A shaker's table is swung round by a crank. A weight on the crank's pulley must cancel 35 kg mm of imbalance at up to 500 rpm.

Datum: shaft axis; z = 0 is the pulley's flat underside; the crank pin lies toward +x.

- Bolts to the underside, which has M5 threads at (-18, ±30).
- The pulley's hub, 42 mm in diameter, runs down through the weight's plane.
- A set screw in the hub, 8.5 mm below the underside, is tightened from +x and must stay reachable.
- Fixed parts begin 23.5 mm below the underside. Bolt heads need 3 mm of that.
- The motor's side can come as near as 77.3 mm to the axis, from 8.5 mm below the underside downward. It does so only at standstill, when the belt is laid on; with the belt tight it is about 84 mm away.
- Dry, warm interior.
- 1,000 a year.

The weight must put 35 kg mm opposite the crank pin inside a 77.3 mm radius. Mass counts most far out, so I take the outer radius to 77 mm and use steel.

A half ring leaves the +x side open for the set screw's key. With an inner radius of 22 mm, 1 mm clear of the hub, its moment is 2/3 × (77³ - 22³) × 15 × 7.85e-6 = 35 kg mm at a thickness of 15 mm. That leaves 8.5 mm below it for the bolt heads and running room.

The outline is laser-cut from S235 plate and its four corners are rounded to 3 mm. The two 5.5 mm holes are drilled, since they are much narrower than the plate is thick. At 500 rpm the weight pulls outward with 0.035 × 52.4² = 96 N, a light load for two M5 screws. Zinc plating keeps rust off.

CAD program (FreeCAD, mm):

```python
"""Counterweight; z = 0 is its lower face, and its top at z = 15 lies against the pulley's underside."""

import FreeCAD as App
import Part
from FreeCAD import Vector

CLEAR = {3: 3.4, 4: 4.5, 5: 5.5, 6: 6.6}  # screw holes, ISO 273 medium
HUB_D = 42
WEIGHT_R, WEIGHT_T, WEIGHT_SCREWS = 77, 15, [(-18, -30), (-18, 30)]  # 35 kg mm: table, tray and 3 kg of load

# half ring on the -x side
part = Part.makeCylinder(WEIGHT_R, WEIGHT_T)
part = part.cut(Part.makeCylinder(HUB_D / 2 + 1, WEIGHT_T))
part = part.cut(Part.makeBox(WEIGHT_R + 1, 2 * WEIGHT_R + 2, WEIGHT_T + 2, Vector(0, -WEIGHT_R - 1, -1)))

# upright edges at the ends of the half ring
corners = [
    e for e in part.Edges
    if abs(e.CenterOfMass.x) < 1e-4 and abs(e.CenterOfMass.z - WEIGHT_T / 2) < 1e-4
]
part = part.makeFillet(3, corners)

for x, y in WEIGHT_SCREWS:
    part = part.cut(Part.makeCylinder(CLEAR[5] / 2, WEIGHT_T + 2, Vector(x, y, -1)))

result = part
Part.show(result)
```
